Boat owners link a servo to a rudder with 0.9 mm pushrod wire, and need an arm with at least five attachment points, the outermost 15 mm from the axis. It pushes by hand, without play, onto a spline of 20 teeth, 4.8 mm over the tips and 4.4 mm at the roots, that stands from z 0 at the case's top to z 2.8; a 2 × 4.5 mm screw with a Ø4.6 mm flange and a head 1.1 mm high holds it, entering a hole 4.5 mm deep in the spline. The stalled servo gives 0.221 N m, arm and screw head must stay below z 7, it works in damp air, and 300,000 are packed each year.

PA6 is tough enough for knocks. Damp swells it, which no gear mesh suffers from here, but it may loosen the fit on the spline, so that needs a test. One moulding, parted at its flat top, forms hub and arm.

The socket is 2.4 mm deep and 0.03 mm tight on the spline, which removes play but still goes on by hand. Above it, a 0.6 mm web lies under the screw's flange, in a recess 1 mm deep. The screw then enters the spline by 3.9 mm, short of the hole's floor.

The arm is 1.4 mm thick and tapers from 6.3 to 3.9 mm, as the bending falls outward. Six 1 mm holes sit at 5 to 15 mm. A stall pulls 14.7 N at the outer one, which gives 147 N mm at the first hole and 21 MPa in its net section. From the innermost hole the wire presses with 44/(0.9 × 1.4) = 35 MPa, so that position is for light loads.

Blends of 2 mm join arm and hub.

The part in FreeCAD (millimetres):

```python
"""Horn. Single arm; the socket is a light press on the 4.8 mm, 20-tooth spline.
The origin lies on the axis in the hub's underside, 0.4 above the case's top."""

import FreeCAD as App
import Part
from FreeCAD import Vector
import math

DRAFT = 0.5
LEAD_IN = 0.3
BORE_LEAD_IN = 0.1
SPLINE_D = 4.8
SPLINE_ROOT_D = 4.4
SPLINE_TEETH = 20
HUB_D, HUB_H, ARM_T, ARM_ROOT_W, ARM_TIP_W, ARM_L = 7.2, 4, 1.4, 6.3, 3.9, 14.6
HORN_RECESS_D, HORN_RECESS_DEPTH, HORN_BORE_D = 4.8, 1, 2.7
ARM_BLEND, HORN_EDGE_R = 2, 0.2
SOCKET_DEPTH, SOCKET_GRIP = 2.4, 0.03  # it pushes on with about 20 N and has no play
HORN_HOLE_D, HORN_HOLE_FIRST, HORN_HOLE_PITCH, HORN_HOLES = 1, 5, 2, 6


def polar(radius, angle):
    return Vector(radius * math.cos(angle), radius * math.sin(angle), 0)


def serration_plan(tip_d, root_d, teeth):
    """V teeth with a land at tip and root."""
    tooth = [(root_d / 2, -0.4), (tip_d / 2, -0.12), (tip_d / 2, 0.12), (root_d / 2, 0.4)]
    points = [polar(r, (k + share) * 2 * math.pi / teeth) for k in range(teeth) for r, share in tooth]
    return Part.Face(Part.makePolygon(points + points[:1]))


def spline_plan(grip=0):
    return serration_plan(SPLINE_D - grip, SPLINE_ROOT_D - grip, SPLINE_TEETH)


def mouth(diameter, size, up):
    """The cone that cuts a 45 degree lead-in at a bore which opens upward or downward."""
    small, large = diameter / 2, diameter / 2 + size
    if up:
        return Part.makeCone(small, large, size, Vector(0, 0, -size))
    return Part.makeCone(large, small, size)


hub = Part.makeCone(HUB_D / 2 - HUB_H * math.tan(math.radians(DRAFT)), HUB_D / 2, HUB_H)

sides = Part.makePolygon([
    Vector(ARM_L, ARM_TIP_W / 2, HUB_H),
    Vector(0, ARM_ROOT_W / 2, HUB_H),
    Vector(0, -ARM_ROOT_W / 2, HUB_H),
    Vector(ARM_L, -ARM_TIP_W / 2, HUB_H),
])
tip = Part.Arc(
    Vector(ARM_L, -ARM_TIP_W / 2, HUB_H),
    Vector(ARM_L + ARM_TIP_W / 2, 0, HUB_H),
    Vector(ARM_L, ARM_TIP_W / 2, HUB_H),
).toShape()
arm = Part.Face(Part.Wire(sides.Edges + [tip])).extrude(Vector(0, 0, -ARM_T))

horn = hub.fuse(arm).removeSplitter()
horn = horn.makeFillet(
    ARM_BLEND,
    [e for e in horn.Edges if abs(e.Length - ARM_T) < LEAD_IN and abs(e.CenterOfMass.x) < HUB_D / 2],
)

horn = horn.cut(Part.makeCylinder(HORN_BORE_D / 2, HUB_H))
horn = horn.cut(Part.makeCylinder(HORN_RECESS_D / 2, HORN_RECESS_DEPTH, Vector(0, 0, HUB_H - HORN_RECESS_DEPTH)))

# The recess's rim and the hub's lower rim
circles = [e for e in horn.Edges if isinstance(e.Curve, Part.Circle)]
rims = [
    e for e in circles
    if (abs(e.Curve.Center.z - HUB_H) < 1e-4 and abs(e.Curve.Radius - HORN_RECESS_D / 2) < 1e-4)
    or (abs(e.Curve.Center.z) < 1e-4 and e.Curve.Radius > HORN_RECESS_D / 2)
]
horn = horn.makeFillet(HORN_EDGE_R, rims)

for k in range(HORN_HOLES):
    place = Vector(HORN_HOLE_FIRST + k * HORN_HOLE_PITCH, 0, HUB_H - ARM_T)
    horn = horn.cut(Part.makeCylinder(HORN_HOLE_D / 2, ARM_T, place))

horn = horn.cut(spline_plan(SOCKET_GRIP).extrude(Vector(0, 0, SOCKET_DEPTH)))
horn = horn.cut(mouth(SPLINE_ROOT_D, LEAD_IN + BORE_LEAD_IN, up=False))

result = horn
Part.show(result)
```
